This piece frames the forward camera's window on a mine robot's nose and holds the glass. Take the window's centre on the nose's outer face as datum.

The nose there is flat plastic, 3 mm thick, with a 66 mm opening and four 3.4 mm holes on an 87 mm circle at 45°. The mine has methane, so the nose's outside has a static-dissipative coat, which is earthed. Behind it lies the camera's flange, 3 mm thick, on the same holes. M3 × 10 screws come through from inside and must find their thread in your piece, since nothing may be undone from outside. The glass is a disc, 74 across and 4 thick, which is glued. The camera needs the full 66 mm opening.

Flat room is 60 up, 90 down and 65 to each side. Expect coal dust, water and knocks from tools. Light alloy may not be exposed. We build 100 a year.

Screws from behind need a ring thick enough for a blind thread. After 6 mm of nose and flange, an M3 × 10 screw has 4 mm left. I tap 5.5 deep and drill to 7, so a 9 mm ring keeps 2 mm of closed metal in front.

The outside is 100 mm. That leaves about 5 mm of metal on both sides of each thread. The glass lies in a recess of 74.4 by 4.5 from behind, against the ledge round the 66 mm opening, so a knock from outside meets steel at the rim first. If the recess were only as deep as the glass is thick, glue on the ledge, or glass that runs 0.2 over, would hold the ring off the nose. At 4.5 deep it leaves 0.3 for glue even with such thick glass. The front edges have 1.5 mm chamfers. A flat tongue, 3 thick, reaches 82 below the centre.

It's milled from S235 plate and painted. At 100 a year a mould or a casting pattern wouldn't pay for so plain a shape, and steel meets the ban on light alloy.

Painted all over, the ring would be steel cut off from earth on a plastic nose, and could charge up and spark in methane. So I have its back face masked before painting, and bare steel bears on the nose's earthed coat. Steel on a flat nose doesn't keep out water and coal dust by itself either: once it's screwed on, it gets a bead of silicone-free polyurethane sealant round its outer edge, tongue included, which also keeps the bare face from rusting. Silicone won't do, as its vapour can poison catalytic methane sensors.

CAD program (CadQuery, mm):

```python
"""Bezel. The front window's ring, with the tongue below it. Its back face, at z = 0, is masked from paint, to earth it on the nose's coat."""

import cadquery as cq

PITCH = {3: 0.5, 4: 0.7, 5: 0.8, 6: 1, 8: 1.25, 10: 1.5, 12: 1.75, 16: 2}
RUN_OUT = 3
WINDOW_D = 66
BEZEL_D = 100
BEZEL_T = 9
BEZEL_CIRCLE = 87
FRONT_GLASS = (74, 4)
GLASS_RECESS = FRONT_GLASS[1] + 0.5  # room for glue on the ledge, and for glass that runs 0.2 over


def blind_taps(places, d, depth, run_out=RUN_OUT):
    """Threads of that depth in holes drilled so many pitches deeper."""
    threads = places.circle(d / 2).extrude(depth)
    drilled = places.circle((d - PITCH[d]) / 2).extrude(depth + run_out * PITCH[d])
    return threads.union(drilled)


recess_r = (FRONT_GLASS[0] + 0.4) / 2

ring = (
    cq.Workplane("XZ")
    .polyline([
        (recess_r, 0),
        (BEZEL_D / 2, 0),
        (BEZEL_D / 2, BEZEL_T),
        (WINDOW_D / 2, BEZEL_T),
        (WINDOW_D / 2, GLASS_RECESS),
        (recess_r, GLASS_RECESS),
    ])
    .close()
    .revolve(360, (0, 0, 0), (0, 1, 0))
    .faces(">Z")
    .edges()
    .chamfer(1.5)
)

tongue = (
    cq.Workplane("XY")
    .polyline([(-21, -42), (-19, -82), (19, -82), (21, -42)])
    .close()
    .extrude(3)
    .edges("|Z and (not >Y)")
    .fillet(16)
)

screws = cq.Workplane("XY").polarArray(BEZEL_CIRCLE / 2, 45, 360, 4)

result = ring.union(tongue).cut(blind_taps(screws, 3, 5.5))
```
